Please design the propeller for a solar toy plane, which either sits on a stand or pulls itself round a mast. It needs as much pull as 0.18 mN·m allows. The shaft does 4,000 rpm unloaded and turns clockwise seen from the front.

It goes on an adapter, measured from the front of the adapter's Ø8.4 flange:
- a collar, Ø4.2 narrowing to Ø4.0, up to 1.0 mm;
- a peg, Ø2.79 up to 2.2 mm, then Ø2.74, ending at 5.8 mm.

The adapter itself leaves its shaft at about 31 N, so the propeller has to come off well below that. The shaft runs 35 mm above the top of the stand. Children will touch it while it spins. Quantity: 300,000 a year.

With so little torque, I want a large, slow propeller with thin blades. Two blades of 27.5 mm radius leave about 7.5 mm over the stand. At that radius a stalled tip pushes with 0.18 / 0.0275 = 6.5 mN, which a finger hardly feels. The tap before it stalls is small too: with about 1.1 × 10⁻⁷ kg·m² of inertia, even at the unloaded 4,000 rpm (419 rad/s) it holds only ½ × 1.1 × 10⁻⁷ × 419² = 0.010 J, as much as 1 g dropped from 1 m.

The blades are widest, about 7.8 mm seen from the front, near 19 mm radius. Their pitch falls from 32° at 11 mm to about 21° at the tip, because the tip moves faster. The section is arched on the pulling side and flat on the other, 1.2 mm at its thickest.

The Ø8.4 spinner seats on the flange and has a recess over the collar. Its socket has nine facets, of which three touch the peg. The spinner is 2.8 mm thick there and hardly bends, but the three narrow lines of contact give a little, so the grip is light and recovers; I estimate 13 N.

ABS moulding gives the twist for nothing, as the parting line follows both blades.

CAD program (FreeCAD, mm):

```python
"""Propeller."""

import FreeCAD as App
import Part
from FreeCAD import Vector
from math import cos, pi, radians, sin, sqrt, tan

DRAFT = 0.6
FACET_TIGHT, FACET_PLAY = 0.04, 0.01  # the circle that the three gripping facets touch is 0.04 smaller than PEG_D; the other six stand at least 0.01 outside PEG_D's radius
PEG_D = 2.8
ADAPTER_SHOULDER = 3.0
FLANGE_D = 8.4
FLANGE_Z = (0.7, 2.0)
SPINNER_H, SPINNER_BAND, BLADE_T = 5.0, 3.0, 1.0
PROPELLER_PITCH = [(2, -26), (11, -32), (20, -26), (29, -20)]
PROPELLER_EDGE = [(3, 1.5), (7, 1.9), (16, 3.7), (24, 2.8), (27.5, 0)]


def polygon(x, y, z, apothem, sides):
    """A level regular polygon with a corner toward +X."""
    radius = apothem / cos(pi / sides)
    angles = [2 * pi * i / sides for i in range(sides)]
    points = [Vector(x + radius * cos(a), y + radius * sin(a), z) for a in angles]
    return Part.makePolygon(points + points[:1])


def grip_socket(x, y, z, d, flats=3, lead=0.2):
    """A faceted hole for a round pin of d, from its mouth at z[0] to z[1]. Only every third facet touches, along a narrow line that gives a little, so it grips lightly and springs back."""
    depth = abs(z[1] - z[0])
    inward = Vector(0, 0, z[1] - z[0])
    end = d / 2 + FACET_PLAY
    mouth = end + depth * tan(radians(DRAFT))
    bore = Part.makeLoft([polygon(x, y, z[0], mouth, 3 * flats), polygon(x, y, z[1], end, 3 * flats)], True, True)
    grip = Part.Face(polygon(x, y, z[0], (d - FACET_TIGHT) / 2, flats)).extrude(inward)
    height = lead + d / 10
    funnel = Part.makeCone(d / 2 + lead, d / 2 + lead - height, height, Vector(x, y, z[0]), inward)
    return bore.common(grip).fuse(funnel)


def twisted(stations, z, half, thick, pull=1):
    """A blade's stock along +X, twisted about the height z."""
    return Part.makeLoft([cambered(r, pitch, z, half, thick, pull) for r, pitch in stations], True)


def cambered(r, pitch, z, half, thick, pull):
    """A blade's section: arched on the side toward which it pulls, pull x Z, and flat on the other."""
    c, s = cos(radians(pitch)), sin(radians(pitch))
    low, high = -pull * BLADE_T / 2, pull * (BLADE_T / 2 - 0.2)
    section = [(half, high), (half, low), (-half, low), (-half, high), (0, low + pull * thick)]
    *corners, crest = [Vector(r, u * c - v * s, z + u * s + v * c) for u, v in section]
    arch = Part.Arc(corners[-1], crest, corners[0]).toShape()
    return Part.Wire([*Part.makePolygon(corners).Edges, arch])


pitch = PROPELLER_PITCH
edge = PROPELLER_EDGE
half = 7
pull = 1

points = [Vector(r, y, 0) for r, y in edge] + [Vector(r, -y, 0) for r, y in edge[-2::-1]]
spline = Part.BSplineCurve()
spline.interpolate(points)
outline = Part.Face(Part.Wire([spline.toShape(), Part.LineSegment(points[-1], points[0]).toShape()]))
trim = outline.extrude(Vector(0, 0, 12)).fuse(outline.extrude(Vector(0, 0, -12)))
blade = twisted(pitch, SPINNER_BAND / 2, half, 1.2, pull).common(trim)

recess = ADAPTER_SHOULDER - FLANGE_Z[1]
nose = Vector(PEG_D / 2 + 0.4, 0, SPINNER_H)
band = Vector(FLANGE_D / 2, 0, SPINNER_BAND)
sides = Part.makePolygon([
    nose,
    Vector(0, 0, SPINNER_H),
    Vector(0, 0, recess),
    Vector(2.3, 0, recess),
    Vector(2.4, 0, 0),
    Vector(FLANGE_D / 2, 0, 0),
    band,
])
# The spinner's dome bulges outward with a radius of 3.4
chord = nose - band
sagitta = 3.4 - sqrt(3.4**2 - (chord.Length / 2) ** 2)
outward = Vector(chord.z, 0, -chord.x).normalize()
dome = Part.Arc(band, (band + nose) * 0.5 + outward * sagitta, nose).toShape()
profile = Part.Face(Part.Wire([*sides.Edges, dome]))
screw = profile.revolve(Vector(0, 0, 0), Vector(0, 0, 1), 360)
screw = screw.multiFuse([blade, blade.rotated(Vector(0, 0, 0), Vector(0, 0, 1), 180)])
screw = screw.cut(grip_socket(0, 0, (recess, SPINNER_H), PEG_D))

result = screw
Part.show(result)
```
